- Carries and cools a van's traction battery, slung under the frame.
- Datum: centre plane, front end of the pack, underside of the frame's two threaded strips.
- Strips: 60 wide at x = ±370, with M10 threads at y = 40, 264, 488, 712, 936 and 1,160. A 2 mm lid lies between strips and tray.
- Contents: a manager, 640 × 130 mm, at y = 80, and five modules, 640 × 200 mm, at y = 255, 462, 669, 876 and 1,083. Each has M10 threads underneath at x = ±290. With their links they stand 218 mm high, and a 2 mm liner lies above them. Only the manager's outlet stands higher, through openings in liner and lid.
- Pack length 1,200 mm. End plates, cross ribs and a skid plate are separate; ribs and skid plate need space below, and all must stay within 280 mm under the strips.
- Load: 250 kg at 3 g. Spray and salt. 50 a year.

A folded trough with flanges hangs the weight directly from the strips and has no seam along its length. 5052-H32 bends without cracking at a 5 mm inside radius, welds to the end plates, and leads heat out of the modules' undersides.

The trough is 664 mm wide inside, which leaves 12 mm beside each module. From floor to flange top it is 225 mm deep, enough for contents and liner. Its underside lies 230 mm below the strips.

Each of the twelve flange bolts carries 250 × 9.81 × 3 / 12 = 613 N. Between bolt head and wall the lever is 28 mm. If only 70 mm of the 3 mm flange works at each bolt, it sees about 165 MPa. That is close to this temper's proof stress, so the flange needs a load test.

All 24 holes are 11 mm for M10. The edges are broken by 0.3 mm, for hands and cables. Only the flange holes keep sharp rims, which lid and bolt heads cover.

The model, in CadQuery:

```python
"""Pack tray, in the van's coordinates: the pack's front end lies at y = 880, the strips' underside at z = 420."""

import cadquery as cq

EDGE_BREAK = 0.3  # on cut edges that a hand meets
DECK_Z = 680
RAIL, RAIL_X = (60, 120, 5), 370
BEAM = (60, 120, 3)
RAIL_TOP = DECK_Z - BEAM[1]
RAIL_FOOT, RAIL_FACE = RAIL_TOP - RAIL[1], RAIL_X + RAIL[0] / 2
STRIP = (60, 20)
STRIP_Z = RAIL_FOOT - STRIP[1]
TRAY, TRAY_X, TRAY_Z, TRAY_R, LID = 3, 335, 190, 5, 2
PACK_Y = (880, 2080)
PACK_BOLTS = 6
MODULE_Y = 1135
MODULE_PITCH = 207
MODULES = 5
MODULE_BOLT_X = 290
MANAGER_Y = 960
BOLT_HOLE = 11
SIDES = (-1, 1)  # kerb side first


def length_of(ends):
    return ends[1] - ends[0]


def tray_bolts(ends, count):
    return [ends[0] + 40 + k * (length_of(ends) - 80) / (count - 1) for k in range(count)]


def pegs(points, z):
    return cq.Workplane("XY", origin=(0, 0, z)).pushPoints(points).circle(BOLT_HOLE / 2).extrude(TRAY)


def bent(top, ends):
    """The bent sheet: half its section, extruded along the van and mirrored."""
    outer_r = TRAY_R + TRAY
    floor_x, floor_z = -TRAY_X + outer_r, TRAY_Z + outer_r  # centre of the lower bend
    flange_x, flange_z = -TRAY_X - TRAY_R, top - outer_r  # centre of the upper bend
    return (
        cq.Workplane("XZ", origin=(0, ends[1], 0))
        .moveTo(0, TRAY_Z)
        .lineTo(floor_x, TRAY_Z)
        .tangentArcPoint((-TRAY_X, floor_z), relative=False)
        .lineTo(-TRAY_X, flange_z)
        .tangentArcPoint((flange_x, top - TRAY), relative=False)
        .lineTo(-RAIL_FACE, top - TRAY)
        .lineTo(-RAIL_FACE, top)
        .lineTo(flange_x, top)
        .tangentArcPoint((-TRAY_X + TRAY, flange_z), relative=False)
        .lineTo(-TRAY_X + TRAY, floor_z)
        .tangentArcPoint((floor_x, TRAY_Z + TRAY), relative=False)
        .lineTo(0, TRAY_Z + TRAY)
        .close()
        .extrude(length_of(ends))
        .mirror("YZ", union=True)
    )


def deburred(sheet):
    """Breaks the edges where a sheet's cut sides meet its two faces."""
    ends = sheet.faces("<Y or >Y").edges("not(<X or >X)").vals()
    sides = sheet.faces("<X or >X").edges("|Y").vals()
    holes = sheet.edges("%CIRCLE").filter(lambda edge: abs(edge.radius() - BOLT_HOLE / 2) < 0.01).vals()
    return sheet.newObject([*ends, *sides, *holes]).chamfer(EDGE_BREAK)


PACK_RIB_Y = [MANAGER_Y, *(MODULE_Y + k * MODULE_PITCH for k in range(MODULES))]
MODULE_HOLES = [(side * MODULE_BOLT_X, y) for y in PACK_RIB_Y for side in SIDES]


def tray(top, ends, bolts, extra):
    holes = [(side * RAIL_X, y) for side in SIDES for y in tray_bolts(ends, bolts)]
    sheet = bent(top, ends).cut(pegs(extra, TRAY_Z))
    return deburred(sheet).cut(pegs(holes, top - TRAY))


result = tray(STRIP_Z - LID, PACK_Y, PACK_BOLTS, MODULE_HOLES)
```
